A hand-pumped drum is turned and held through this wheel, which sees up to 52 N m. The drum is pushed through it from one side and has two flats 18 mm apart on a 24 mm diameter. Seen from that side, it winds anticlockwise. Two pawls, each 8 mm thick, work on the rim: one drives, the other holds. Each turns on a pin 41 mm from the drum's axis, and its nose meets the wheel 36 degrees further round in the winding direction. The tool must gain strap on strokes of 35 degrees. The wheel runs in a fork slot 8.4 mm wide, with 24 mm of room round the axis. It is oiled but not sealed against dust. We need 3,000 a year.

A stroke can lose one tooth before it gains one, so two must fit in 35 degrees. Twenty-five teeth give 14.4 degrees and still leave them 3 mm high on a 44 mm wheel. The wheel is 8 mm thick, like the pawls. It is milled from 42CrMo4, hardened to 52 HRC, tumbled and blackened.

The driving faces lean 23 degrees from the radius. The push on a pawl then passes on the wheel's side of its pin and draws the nose in. At 52 N m a face carries about 2.7 kN. The roots have a radius of about 1 mm, and I estimate 480 MPa there, still to be tested.

The bore is 18.2 mm across its flats. Drilled 3.2 mm reliefs in its four corners let only the flats bear and avoid sharp corners where the torque enters. They are the most stressed place, at an estimated 675 MPa. One side has a 0.8 mm chamfer, so that the drum finds its way in.

The part in CadQuery (millimetres):

```python
"""Ratchet wheel."""

from math import asin, cos, degrees, radians, sin, sqrt
import cadquery as cq


def polar(r, angle):
    return r * cos(radians(angle)), r * sin(radians(angle))


POSE = 53
SLOT_ANGLE = 58
STEP_D = 24
FLATS = 18
WHEEL_LEAD = 0.8
TEETH, TIP_R, ROOT_R, TOOTH_LAND, ROOT_FILLET, WHEEL_W = 25, 22, 19, 1.5, 1.05, 8
TOOTH_LEAN = 23
RELIEF_D, RELIEFS = 3.2, (15.4, 15.8)  # holes in the bore's corners, so that only the flats bear
PITCH = 360 / TEETH
PAWL_ANGLE = 20.5
PAWL_REACH = 36


def wheel_blank():
    """Saw teeth; one face stands at the drive pawl's nose."""
    first = POSE + PAWL_ANGLE + PAWL_REACH - SLOT_ANGLE
    tip = TOOTH_LEAN - degrees(asin(ROOT_R / TIP_R * sin(radians(TOOTH_LEAN))))
    tooth = [(ROOT_R, 0), (TIP_R, tip), (TIP_R, tip + TOOTH_LAND)]
    points = [polar(r, first + k * PITCH + a) for k in range(TEETH) for r, a in tooth]
    return (
        cq.Workplane("XY", origin=(0, 0, -WHEEL_W / 2))
        .polyline(points)
        .close()
        .extrude(WHEEL_W)
        .edges("|Z")
        .filter(lambda e: e.Center().Length < (ROOT_R + TIP_R) / 2)
        .fillet(ROOT_FILLET)
    )


def wheel_bore():
    r = STEP_D / 2 + 0.15
    y = (FLATS + 0.2) / 2
    x = sqrt(r**2 - y**2)
    return (
        cq.Workplane("XY", origin=(0, 0, -WHEEL_W / 2))
        .moveTo(-x, -y)
        .lineTo(x, -y)
        .threePointArc((r, 0), (x, y))
        .lineTo(-x, y)
        .threePointArc((-r, 0), (-x, -y))
        .close()
        .extrude(WHEEL_W)
        .edges("|Z")
        .fillet(1.6)
    )


wheel = (
    wheel_blank()
    .cut(wheel_bore())
    .faces(">Z")
    .edges()
    .filter(lambda e: e.Center().Length < STEP_D / 2 + 2)  # the bore's rim
    .chamfer(WHEEL_LEAD)
)
wheel = (
    wheel.faces(">Z")
    .workplane(origin=(0, 0, 0))
    .rarray(*RELIEFS, 2, 2)
    .hole(RELIEF_D)
)

result = wheel
```
